A pencil hardness tester is cranked by hand, and this screw turns the cranking into a table feed of 0.5 to 1 mm/s. An easy, steady pace is 15 to 30 rpm. The table must stay put when the hand lets go.

All positions are from the tail bearing's inner face. Two 6800 bearings (10 mm bore, 5 mm wide, inner ring about 12.9 mm outside) face each other at 0 and 229.5 mm, and hold the screw endwise. Beyond the second, the screw passes an 11 mm hole and carries the handwheel's 10 mm bore from 244.2 to 261.2 mm; an M4 set screw presses at 250.2 mm. A sprung half nut, cut to match your thread, works between 130 and 215 mm and drops in from above. The carriage straddles the screw and leaves 8 mm from the axis to each side and above.

Drag along the feed is 9.8 N. The screw lies open, is wiped with alcohol and can be oiled. Make 300 a year.

Feed speed over cranking speed gives the lead: 1 mm/s at 30 rpm is 2 mm a turn. I use a Tr14x2 thread. Its lead angle is atan(2/(π x 13)) = 2.8°, a slope of 0.05, which ordinary thread friction exceeds, so the table can't drive the screw back. At 14 mm across it clears the carriage by 1 mm.

The screw is turned from C45 and blackened. Blackening protects only with oil, so it must be oiled again after wiping.

It is 266.2 mm long. The journals are 9.98 mm, a sliding fit in bearings and wheel. Collars of 12.4 mm, 229.5 mm apart over their outer faces, press on the inner rings alone and carry the thrust both ways. Beside each collar is a neck of 11.2 mm, just under the thread's 11.5 mm root, where the threading tool runs out. The thread fills the length between the necks.

A flat 0.8 mm deep and 8 mm long takes the wheel's set screw, so that the wheel can't slip and a burr can't jam it on the journal.

CAD program (build123d, mm):

```python
"""Lead screw."""

from math import radians, tan
from build123d import *

BEARING_6800 = (10, 19, 5)  # bore, outside, width
WAVE_GAP = 0.7  # fitted height of the light wave spring behind the handwheel, which keeps the wheel where it is set
SLIP = 0.02  # play of bearing rings on journals and in sliding seats
BLOCK_T = 14
TAIL_X, HEAD_X = -96.5, 133  # the blocks' inner faces
SPAN = HEAD_X - TAIL_X
LEAD_D, LEAD_PITCH, LEAD_FLANK, LEAD_CREST_GAP = 14, 2, 15, 0.25  # ISO 2904 Tr14x2
LEAD_ROOT_D = LEAD_D - LEAD_PITCH - 2 * LEAD_CREST_GAP
LEAD_COLLAR_D, LEAD_COLLAR_L, LEAD_NECK_D, LEAD_NECK_L = 12.4, 1, 11.2, 4.5
FLAT_DEPTH, FLAT_L = 0.8, 8  # under the set screws
HUB_L = 17
HUB_SCREW = 6
HUB_X = HEAD_X + BLOCK_T + WAVE_GAP


def turn(*outline):
    """Revolves an outline of (diameter, z) corners about z."""
    with BuildSketch(Plane.XZ) as half:
        Polygon(*[(d / 2, z) for d, z in outline], align=None)
    revolve(half.sketch, Axis.Z)


def shaft_flat(d, z):
    """The flat for a set screw, on the +y side of a shaft along z."""
    with Locations((0, d - FLAT_DEPTH, z)):
        Box(d, d, FLAT_L, mode=Mode.SUBTRACT)


def thread_turn(narrow_d, wide_d, width):
    """One right-hand turn of the Tr14x2 groove about z, so wide at the pitch diameter."""
    flanks = [(d / 2, (width + way * abs(d - LEAD_D + LEAD_PITCH / 2) * tan(radians(LEAD_FLANK))) / 2) for d, way in ((narrow_d, -1), (wide_d, 1))]
    with BuildPart() as groove:
        with BuildLine():
            Helix(LEAD_PITCH, LEAD_PITCH, LEAD_D / 2)
        with BuildSketch(Plane.XZ):
            Polygon(*[(r, -half) for r, half in flanks], *flanks[::-1], align=None)
        sweep(is_frenet=True)
    return groove.part


def lead_screw_blank():
    """Origin at the shoulder on the tail bearing."""
    journal, tail, nose = BEARING_6800[0] - SLIP, -BEARING_6800[2], HUB_X - TAIL_X + HUB_L
    shoulder = [(journal, 0), (LEAD_COLLAR_D, 0), (LEAD_COLLAR_D, LEAD_COLLAR_L), (LEAD_NECK_D, LEAD_COLLAR_L), (LEAD_NECK_D, LEAD_NECK_L),
                (LEAD_D, LEAD_NECK_L + (LEAD_D - LEAD_NECK_D) / 2)]
    with BuildPart() as blank:
        turn((0, tail), (journal - 1, tail), (journal, tail + 0.5), *shoulder, *[(d, SPAN - z) for d, z in shoulder[::-1]],
             (journal, nose - 0.5), (journal - 1, nose), (0, nose))
    return blank.part


blank, groove = lead_screw_blank(), thread_turn(LEAD_ROOT_D, LEAD_D + 0.4, LEAD_PITCH / 2)
turns = int((SPAN - 2 * LEAD_NECK_L) / LEAD_PITCH)
with BuildPart() as screw:
    add(blank)
    shaft_flat(BEARING_6800[0], HUB_X - TAIL_X + HUB_SCREW)
    with Locations(*[(0, 0, LEAD_NECK_L + k * LEAD_PITCH) for k in range(-1, turns + 1)]):
        add(groove, mode=Mode.SUBTRACT)

result = screw.part
```
